When a drone's nose or tail arm is folded down, a heel on it strikes the back wall of its metal hinge. Put a cushion there that also stops the arm earlier.

Measured from the hinge pin's axis:

- The back wall is flat and 15.5 mm behind the pin. It ends 13 mm out from the pin, on the heel's side. It is 34 mm wide along the pin.
- The heel is a 5 mm radius round, 32 mm long, with its centre 15.5 mm from the pin.
- On bare metal the arm stops at 108°. It should stop between 95° and 102°.
- The arm weighs about 1.6 kg and is let down by hand.
- A cable opening in the wall comes within 8 mm of the pin's level, on the other side.
- Spray and dust; 20,000 a year.

The thickness sets the angle. With 2 mm on the wall, the heel's centre stops 15.5 − 2 − 5 = 8.5 mm behind the pin, and the arm stops at 98.6°. A 1 mm pad would let it go to 103° and a 3 mm pad would stop it at 94°, both outside the range.

I cut the pad from 2 mm EPDM sheet on a steel-rule die. It is glued to the wall, since the heel presses on it and rubs it toward the pin, but never pulls it off. Rubber takes the knock of an arm that is let go too soon.

It is 22 mm long, so it fits the 34 mm wall with room to spare and carries most of the heel's length. The heel touches 13 mm out from the pin, right at the wall's edge. So the pad is 12 mm wide and sits from 2 to 14 mm out, which keeps the contact on rubber and the cable opening free. The corners have a 2 mm radius.

The model, in CadQuery:

```python
"""Fold buffer."""

import cadquery as cq

BUFFER = (12, 22, 2)


def make_fold_buffer():
    """Nose and tail arm stop against it, a little past plumb. Origin in the plane of the wall's face, at the middle of the pad's outer edge, 14 mm out from the pin and so 1 mm past the wall's edge; X points outward, Y along the pin, Z off the wall."""
    length, width, height = BUFFER
    return (
        cq.Workplane("XY")
        .box(length, width, height, centered=(True, True, False))
        .edges("|Z")
        .fillet(2)
        .translate((-length / 2, 0, 0))
    )


result = make_fold_buffer()
```
